An aircraft's three tubular legs plug into printed plastic spigots, 20 mm in outside diameter, which a hard landing tries to split at the mouth. The part wanted here reinforces that mouth from outside. It sits level with the spigot's end, and an M3 bolt passes spanwise through part, spigot and 15 mm leg, 7 mm from that end. The leg can press on the mouth with about 300 N, fore and aft or sideways. It is used outdoors in dry weather, and nine are needed a year.

A closed metal ring resists splitting by hoop tension, which the printed spigot does poorly. I turn it from aluminium bar, 24 mm outside and 14 mm long. The 20.3 mm bore slips over the spigot and leaves a 1.85 mm wall.

A 300 N push puts 150 N into each side of the ring. At the bolt hole, 10.6 x 1.85 mm of metal remains, so the tension alone is about 8 MPa. But the ring is loose on the spigot, so it bends as well. At worst the push meets it along two opposite lines, and with a mean radius of 11.1 mm the moment there is 0.318 x 300 x 11.1 = 1,059 N mm. A sideways push puts that moment at the bolt hole, where the section modulus is 10.6 x 1.85² / 6 = 6.05 mm³, so the stress is about 175 MPa. The bar is 6061-T6, which yields at 240 MPa or more, so the ring holds. The wall is set by strength, and should not be made thinner.

The 3.4 mm cross hole is drilled in a jig at half length, which puts it 7 mm from the end as required. The same bolt that holds the leg therefore holds the ring. The edges of one face have 0.3 mm chamfers.

CAD program (CadQuery, mm):

```python
"""Leg collar, about the middle of its length, with the bolt along x. The chamfered face, at z = 7, goes level with the spigot's end."""

import cadquery as cq

M3_HOLE = 3.4
SPIGOT_D = 20
COLLAR_D = 24
COLLAR_L = 14
COLLAR_BORE, COLLAR_EDGE = SPIGOT_D + 0.3, 0.3


def make_leg_collar():
    collar = (
        cq.Workplane("XY", origin=(0, 0, -COLLAR_L / 2))
        .circle(COLLAR_D / 2)
        .circle(COLLAR_BORE / 2)
        .extrude(COLLAR_L)
        .faces(">Z")
        .edges()
        .chamfer(COLLAR_EDGE)
    )
    bolt_hole = cq.Workplane("YZ").circle(M3_HOLE / 2).extrude(COLLAR_D, both=True)
    return collar.cut(bolt_hole)


result = make_leg_collar()
```
